The farther pole of a two-pole terminal needs a conductor from its clamp to a circuit board standing beside it. From the screw's axis, the board's face is 7.7 mm to the side, and its 1.5 mm hole is 9.2 mm back; the board is 1 mm thick. An M2.5 screw presses on the conductor from above and a wire from below, with about 1,070 N, inside a cage window 2.8 mm wide. The conductor is pushed in from behind through a plastic wall that lies 2.35 to 5.2 mm back, by a slot 2.42 mm wide and 0.85 mm high. A plastic fin ends 8.2 mm back and can serve as a stop. The other pole's conductor reaches 5.2 mm back and, at the mains end, carries the opposite pole, so keep 3 mm from it behind the wall. Current is 1.25 A at most. Two per product make 200,000 a year.

Everything lies in one plane, so the bar is a flat stamping of 0.8 mm brass, tinned for soldering, with no bends. The tongue under the screw is 2.5 mm wide, which leaves 0.15 mm a side in the cage, and 0.05 mm at the barbs, which lie in the cage's rear end. Its tip is chamfered 0.4 mm to find the slot.

Barbs of 0.1 mm a side squeeze through the wall and catch behind its inner face. The 2 mm tail then rests against the fin, which sets the depth and keeps the tail 3 mm from the other pole's bar.

The solder pin is 1 mm wide, so its diagonal of 1.28 mm enters the 1.5 mm hole, and it stands 1.2 mm out of the far side. It is the narrowest section: 1.25 A over 0.8 mm² is 1.6 A/mm².

The model, in CadQuery:

```python
"""Long contact bar. The origin lies midway between the two poles' screws: this bar's screw axis is at x = 2.5, the board toward -x, and back is -y."""

import cadquery as cq

POLE_PITCH = 5
BAR_T = 0.8
BAR_W = 2.5
BAR_TIP = 3.8
TAIL_W = 2
BAR_PIN = 1
BAR_BARB, BAR_RAMP, BAR_POINT = 0.1, 1, 0.4
TAIL_Y = [-4.2, -4.2 - POLE_PITCH]
CAGE_L = 4.5
BLOCK_W = 10.4
LEAD_L = 2.2


def bar_outline(pole):
    """Pointed and barbed tongue under the screw, tail to the board, solder pin; pole 0 is next to the board."""
    x, y, half, tail, pin = (pole - 0.5) * POLE_PITCH, TAIL_Y[pole], BAR_W / 2, TAIL_W / 2, BAR_PIN / 2
    board, tip = -BLOCK_W / 2, -BLOCK_W / 2 - LEAD_L
    edge = [(half - BAR_POINT, BAR_TIP), (half, BAR_TIP - BAR_POINT), (half, BAR_RAMP - CAGE_L / 2), (half + BAR_BARB, -CAGE_L / 2), (half, -CAGE_L / 2)]
    return [*[(x - a, b) for a, b in edge], (x - half, y + tail), (board, y + tail), (board, y + pin), (tip, y + pin), (tip, y - pin), (board, y - pin),
            (board, y - tail), (x - half + TAIL_W, y - tail), (x + half, TAIL_Y[0]), *[(x + a, b) for a, b in reversed(edge)]]


pole = 1

result = cq.Workplane("XY").polyline(bar_outline(pole)).close().extrude(BAR_T / 2, both=True)
```
